Design the arm of a quadcopter that crews repair in the field. Distances in mm along the arm from the frame centre.
- Flat plates clamp it above and below, with M4 bolts on its centre line at 43 and 70.
- The root sits in a socket 20.3 wide, floor at 16.85, corner radius 2. It drops in from above with the frame upside down, and pulls straight outward later.
- A screw head, 5.7 across, hangs into the root at 21.6, and 0.2 off the centre line, to one side or the other depending on the corner.
- Motor axis at 287.5: four M4 on a 30 circle or four M3 on 19, both at 45° to the arm, and a 9.5 hole for the shaft end.
- Thrust 40 N upward; the motor may lift 4 at most.
- Under 90 g; one arm fits all four corners.
- 8,000 a year, outdoor use.

Stiffness sets the section. With 217.5 mm from the outer bolt to the motor, a 20 x 8 mm bar at 60 GPa lifts 2.7 mm under 40 N; at 7 mm thick it would use up all 4 mm before the root gives. That modulus calls for carbon-epoxy laminate with the outer plies along the arm. Aluminium would be as stiff but weigh 135 g instead of 78 g.

The arm is drilled and routed from flat sheet, with the motor pad in one piece with the shank. The shank flares to about 31.5 mm there, which leaves over 2 mm of laminate outside the M4 holes. The tip ends in a rounded point 39 mm beyond the motor.

A fork 7 mm wide at the root clears the screw head and is open inward, so the arm still pulls out. Everything is symmetrical about the centre line, so any arm suits any corner. A 0.5 mm chamfer round the underside helps a spare slide in over the lower plate.

The model, in CadQuery:

```python
"""Arm."""

from math import hypot
import cadquery as cq

ARM_T = 8
M3_CLEAR = 3.2
M4_CLEAR = 4.3
WINDOW_R = 1.2
LEAD_IN = 0.3  # on the mouths of the clamp bolts' holes
ROOT_LEAD_IN = 0.5  # round the underside of the arm
WHEELBASE = 575
MOTOR_AT = WHEELBASE / 2
ARM_W = 20
FLARE, FLARE_R = 35, 70  # the shank widens this far short of the motor
LOBE, LOBE_W, LOBE_R = 11, 32, 9
WAIST_W, WAIST_R = 28, 18
SPEAR, SPEAR_R = 43, 3.5  # from the motor to where the flanks of the tip would meet
MOTOR_CIRCLES = ((30, M4_CLEAR), (19, M3_CLEAR))  # motor bases: 4 x M4 on 30, 4 x M3 on 19
SHAFT_HOLE = 9.5
ROOT_AT, ROOT_R = 17, 2.5
FORK_W = 7  # clears the head of the stack screw
ARM_BOLTS_AT = (43, 70)  # both on the centre line, so that any arm fits any corner
STACK = 30.5  # flight stack, 30.5 square with M3


def four(x, y):
    return [(x, y), (-x, y), (-x, -y), (x, -y)]


STACK_SCREWS = four(STACK / 2, STACK / 2)


def rounded(corners):
    """A polygon through corners (x, y, radius); a radius of 0 leaves the corner sharp."""
    points = [corner[:2] for corner in corners]
    polygon = cq.Sketch().polygon([*points, points[0]])
    for x, y, radius in corners:
        if radius:
            polygon.reset().vertices(cq.selectors.NearestToPointSelector((x, y, 0))).fillet(radius)
    return polygon.reset()


def led_in(d):
    """A hole's diameter and that of its chamfered mouth."""
    return d, d + 2 * LEAD_IN


side = [(ROOT_AT, FORK_W / 2, WINDOW_R), (ROOT_AT, ARM_W / 2, ROOT_R), (MOTOR_AT - FLARE, ARM_W / 2, FLARE_R),
        (MOTOR_AT - LOBE, LOBE_W / 2, LOBE_R), (MOTOR_AT, WAIST_W / 2, WAIST_R), (MOTOR_AT + LOBE, LOBE_W / 2, LOBE_R)]
fork_at = hypot(*STACK_SCREWS[0])
corners = [(fork_at, FORK_W / 2, 0), *side, (MOTOR_AT + SPEAR, 0, SPEAR_R), *[(x, -y, r) for x, y, r in reversed(side)], (fork_at, -FORK_W / 2, 0)]
outline = rounded(corners[::-1]).push([(fork_at, 0)]).circle(FORK_W / 2, mode="s").reset().clean()

arm = (
    cq.Workplane("XY")
    .placeSketch(outline)
    .extrude(ARM_T)
    .faces("<Z")
    .edges()
    .chamfer(ROOT_LEAD_IN)
)
arm = arm.faces(">Z").workplane(origin=(MOTOR_AT, 0, ARM_T)).hole(SHAFT_HOLE)
for circle, hole in MOTOR_CIRCLES:
    arm = (
        arm.faces(">Z")
        .workplane(origin=(MOTOR_AT, 0, ARM_T))
        .polarArray(circle / 2, 45, 360, 4)
        .hole(hole)
    )
arm = (
    arm.faces("<Z")
    .workplane(origin=(0, 0, 0))
    .pushPoints([(at, 0) for at in ARM_BOLTS_AT])
    .cskHole(*led_in(M4_CLEAR), 90)
)

result = arm
```
